Cover for the top, front and back of a desk calculating machine with a sloping keyboard. A turning drum behind the keys must be in full view.

Datum: middle of the machine (x), front face of its base (y), desk (z); s runs up the slope from the front edge.
- Two side frames carry the cover on a plane that rises at 23 degrees from z = 62.8 at y = 0. M5 threads: x = ±119.5, s = 14.5, 41, 117, 138.
- Behind the keys the frames rise steeply from y = 143, z = 122 to z = 187.7.
- Back: M5 threads at x = ±122.3, z = 60, behind spacers ending at y = 265.2. The base ends at z = 41.
- The base is 270 mm square above its moulding. Side walls, flush with it at x = ±135, end 0.5 mm under the cover.
- Drum: axis y = 195, z = 146, radius 34.3, x from -50 to 99; dials reach x = -88.
- Key plate, 133 x 98.5 mm, corners 4 mm, centred on x = -23.5, s = 64.25, to lie flush.
- A knob with an 11.95 mm neck slides vertically at x = 45, y = 247. Its head lands on the cover with 40 N.
- Dry rooms; 120 a year.

One 4.76 mm S235 plate covers deck, hood and back, so these meet without a seam. It is laser-cut, bent and rolled; then the window is cut out, the holes are drilled in a jig and the plate is enamelled. At 120 a year a press tool wouldn't pay.

The thickness suits the countersinks: the largest, 11.2 mm across at the back, is 2.85 mm deep and leaves 1.9 mm of plate.

The knee behind the keys has a 5 mm radius. The hood is rolled to 52 mm outside, about ten thicknesses inside. The window runs from x = -86 to 120 and from the hood's front over the roll to y = 194, so the drum shows from the front and from above. Its sill is 8 mm above the knee and the bend ends at 3 mm. The 5 mm between them, about one thickness, is too little for a press brake's die to bear on, and beside an open window only strips of 49 and 15 mm would be left to roll. So the window is cut after forming, on a five-axis laser.

The key plate's opening leaves a 0.5 mm seam all round. The knob's hole is reamed to 12 mm, as it guides the neck. It is plugged while the plate is enamelled, as a coat would fill the 0.05 mm of play. The front corners are rounded to 8 mm and the outer edge to 2 mm, for the hands.

CAD program (FreeCAD, mm):

```python
"""Case. One plate, bent and rolled, so that its front edge is square to the deck"""

from math import cos, radians, sin, tan

import FreeCAD as App
import Part
from FreeCAD import Vector

PLATE = 4.76
FRAME_T = 15.88
SEAM = 0.5
SINK = {4: 9, 5: 11.2}  # ISO 10642 heads
WIDTH = 270
CORNER_R = 8
HALF = WIDTH / 2
BACK_H = 41
SLOPE, LEAN, NOSE_Z, TOP_Z = 23, 85, 68, 194
KNEE_S, KNEE_R, HOOD_R, BACK_R, EDGE_R = 149.5, 5, 52, 10, 2
DECK = App.Placement(Vector(0, 0, NOSE_Z), App.Rotation(Vector(1, 0, 0), SLOPE))
WINDOW_X, WINDOW_Y = (-86, 120), 194
SILL = 8  # the window keeps clear of the bend below it
DECK_SCREW_X, DECK_SCREW_S, OVAL_HEAD = 119.5, (14.5, 41, 117, 138), 9.4
INNER = HALF - PLATE - FRAME_T
BACK_SCREW_Z = 60
FRAME_MID = INNER + FRAME_T / 2
KEY_X = [-73.5 + 25 * k for k in range(5)]
KEY_S = [29 + 23.5 * k for k in range(4)]
KEY_PLATE, KEY_PLATE_R = (133, 98.5), 4
KEY_MID = (KEY_X[2], (KEY_S[0] + KEY_S[-1]) / 2)
KNOB = (45, 247)
KNOB_NECK = 12


def polar(start, r, angle):
    return (start[0] + r * cos(radians(angle)), start[1] + r * sin(radians(angle)))


def from_deck(s, w):
    """A place on the deck as (y, z)."""
    return polar(polar((0, NOSE_Z), s, SLOPE), w, SLOPE + 90)


def nearest(shape, x, y, z):
    return min(shape.Edges, key=lambda e: e.CenterOfMass.distanceToPoint(Vector(x, y, z)))


def prism(points, x0, x1):
    """A (y, z) outline, extruded from x0 to x1."""
    corners = [Vector(x0, y, z) for y, z in points]
    return Part.Face(Part.makePolygon(corners + corners[:1])).extrude(Vector(x1 - x0, 0, 0))


def csk_hole(place, direction, head):
    hole = Part.makeCylinder(5.5 / 2, 2 * PLATE, place, direction)
    return hole.fuse(Part.makeCone(head / 2, 0, head / 2, place, direction))


KNEE = from_deck(KNEE_S, 0)
BROW = (KNEE[0] + (TOP_Z - KNEE[1]) / tan(radians(LEAN)), TOP_Z)

# corners of the plate's inner side
knee_in = polar(KNEE, PLATE / cos(radians((LEAN - SLOPE) / 2)), (LEAN + SLOPE) / 2 - 90)
brow_in = polar(BROW, PLATE / cos(radians(LEAN / 2)), LEAN / 2 - 90)
back_in = (WIDTH - PLATE, TOP_Z - PLATE)

sill = polar(KNEE, SILL, LEAN)
window = [polar(sill, 10, LEAN + 90), polar(sill, 10, LEAN - 90), (WINDOW_Y, sill[1]), (WINDOW_Y, TOP_Z + 1), (KNEE[0] - 10, TOP_Z + 1)]
section = [
    from_deck(0, 0),
    KNEE,
    BROW,
    (WIDTH, TOP_Z),
    (WIDTH, BACK_H + SEAM),
    (WIDTH - PLATE, BACK_H + SEAM),
    back_in,
    brow_in,
    knee_in,
    from_deck(0, -PLATE),
]

part = prism(section, -HALF, HALF)
# inner side first: the hood's outer radius alone would cut through the plate
for corner, radius in (
    (knee_in, KNEE_R + PLATE),
    (brow_in, HOOD_R - PLATE),
    (back_in, BACK_R - PLATE),
    (KNEE, KNEE_R),
    (BROW, HOOD_R),
    ((WIDTH, TOP_Z), BACK_R),
):
    part = part.makeFillet(radius, [nearest(part, 0, *corner)])

front = from_deck(0, -PLATE / 2)
part = part.makeFillet(CORNER_R, [nearest(part, x, *front) for x in (-HALF, HALF)])
part = part.makeFillet(EDGE_R, [nearest(part, 0, 0, NOSE_Z + 1)])  # runs on round the corners and along both sides

part = part.cut(prism(window, *WINDOW_X))

key_w, key_h = KEY_PLATE[0] + 2 * SEAM, KEY_PLATE[1] + 2 * SEAM
key_opening = Part.makeBox(
    key_w, key_h, 3 * PLATE, Vector(KEY_MID[0] - key_w / 2, KEY_MID[1] - key_h / 2, -2 * PLATE)
)
key_opening = key_opening.makeFillet(
    KEY_PLATE_R + SEAM,
    [e for e in key_opening.Edges if abs(e.tangentAt(e.FirstParameter).z) > 0.9],
)
key_opening.Placement = DECK
part = part.cut(key_opening)

into_deck = DECK.Rotation.multVec(Vector(0, 0, -1))
for x in (-DECK_SCREW_X, DECK_SCREW_X):
    for s in DECK_SCREW_S:
        part = part.cut(csk_hole(DECK.multVec(Vector(x, s, 0)), into_deck, OVAL_HEAD))

part = part.cut(Part.makeCylinder(KNOB_NECK / 2, 2 * PLATE, Vector(*KNOB, TOP_Z), Vector(0, 0, -1)))

for x in (FRAME_MID, -FRAME_MID):
    part = part.cut(csk_hole(Vector(x, WIDTH, BACK_SCREW_Z), Vector(0, -1, 0), SINK[5]))

result = part
Part.show(result)
```
